- An open shelf of a serving robot; three are needed a year.
- Takes four plates of 150 mm, two ahead of a central column and two behind it.
- Load: 100 N, which may all stand 140 mm ahead of the centre during loading.
- Datum: centre of the tray; x across, y lengthwise.
- Column: 108 mm outside diameter, clamping from above and below, two M5 screws on one diagonal of (±30, ±30) and two 5 mm pegs on the other, at bosses of 14 mm. Screws and pegs swap diagonals from tray to tray. A ring seal of 95 mm inner diameter presses on the tray.
- Cables with plugs pass inside the column, through at least 36 × 70 mm. A rubber strip, 1 mm thick inside the opening, guards them from its edge.
- Side posts clamp the tray at x ±198, with M5 screws at y ±62. A 25 mm tube runs through each post's middle.
- Guests sit beside it. Food and drink get spilt; it is wiped daily.
- A separate rim, 8 mm wide and 4 mm high, is glued along the tray's edge ahead of and behind the posts' feet, which cover the edge to y ±102. Silicone mats of 2 mm lie inside it.
- Room: 460 mm wide.

With support at the centre and both sides, and a separate rim to hold back spills, a plain flat sheet is enough. At the column 100 N acts on an 86 mm arm, which is 8.6 N m. Over 108 mm of width and 3 mm of thickness this gives 53 MPa, about a quarter of what 5052-H32 bears before it yields. The alloy also stands daily wiping without paint.

The tray is 384 × 470 mm. Four plates fit with room to spare, even with corners rounded to 95 mm, and no sharp corner points at a guest. Ears widen it to 430 mm at the posts, so the clamps' screws stay outside the serving area. Holes of 26 mm let the post tubes run through unbroken.

The cable opening is 40 × 80 mm with 10 mm corners; its rubber strip leaves 38 × 78 mm. It passes between the column's screw bosses and stays 6 mm inside the ring seal, which needs an unbroken face. Laser cutting makes all of this in one pass, without tools. It leaves the edges sharp enough to cut a hand that wipes the tray or a guest who sits beside it. So all edges are deburred, and the outer ones are also broken by 0.5 mm, above and below; the rim's glue fills the small groove that this leaves under it. The holes and the cable opening are only deburred: column and posts cover them, and the rubber strip's lower lip, 0.8 mm wide, would lose most of its hold on a broken edge.

The model, in build123d:

```python
"""Tray."""

import functools
from build123d import *

TRAY_W, TRAY_L, TRAY_R, TRAY_T = 384, 470, 95, 3
POST_X = 198
EAR_X = 215
EAR_Y = (64, 84)
NODE_SCREW_Y = 62
CORE_D = 25
COLUMN_SCREW = 30
WAY_W, WAY_L, WAY_R = 40, 80, 10  # the cables' way through each tray
EDGE_BREAK = 0.5
CLEAR = {3: 3.4, 4: 4.5, 5: 5.5, 6: 6.6}


def four(*spots):
    """Each spot in all four quarters."""
    return [(sx * x, sy * y) for x, y in spots for sx, sy in ((1, -1), (1, 1), (-1, 1), (-1, -1))]


NODE_SCREWS = [(POST_X, -NODE_SCREW_Y), (POST_X, NODE_SCREW_Y)]
COLUMN_LOW = [(COLUMN_SCREW, COLUMN_SCREW), (-COLUMN_SCREW, -COLUMN_SCREW)]
COLUMN_HIGH = [(COLUMN_SCREW, -COLUMN_SCREW), (-COLUMN_SCREW, COLUMN_SCREW)]


def holes(d, spots):
    with Locations(*spots):
        Circle(d / 2, mode=Mode.SUBTRACT)


@functools.cache
def tray_outline(grow=0):
    with BuildSketch() as s:
        RectangleRounded(TRAY_W, TRAY_L, TRAY_R)
        ear = [(TRAY_W / 2, -EAR_Y[1]), (EAR_X, -EAR_Y[0]), (EAR_X, EAR_Y[0]), (TRAY_W / 2, EAR_Y[1])]
        Polygon(*ear, *[(-x, -y) for x, y in ear], align=None)
        fillet([v for v in s.vertices() if abs(v.Y) < EAR_Y[1] + 1], 6)
        if grow:
            offset(amount=grow)
    return s.sketch


with BuildPart() as p:
    with BuildSketch():
        add(tray_outline())
        holes(CORE_D + 1, [(-POST_X, 0), (POST_X, 0)])
        holes(CLEAR[5], four(NODE_SCREWS[1]) + COLUMN_LOW + COLUMN_HIGH)
        RectangleRounded(WAY_W, WAY_L, WAY_R, mode=Mode.SUBTRACT)
    extrude(amount=-TRAY_T)
    # The outer edges, above and below; holes and cable opening are only deburred
    chamfer([e for f in p.faces().filter_by(Axis.Z) for e in f.outer_wire().edges()], EDGE_BREAK)

result = p.part
```
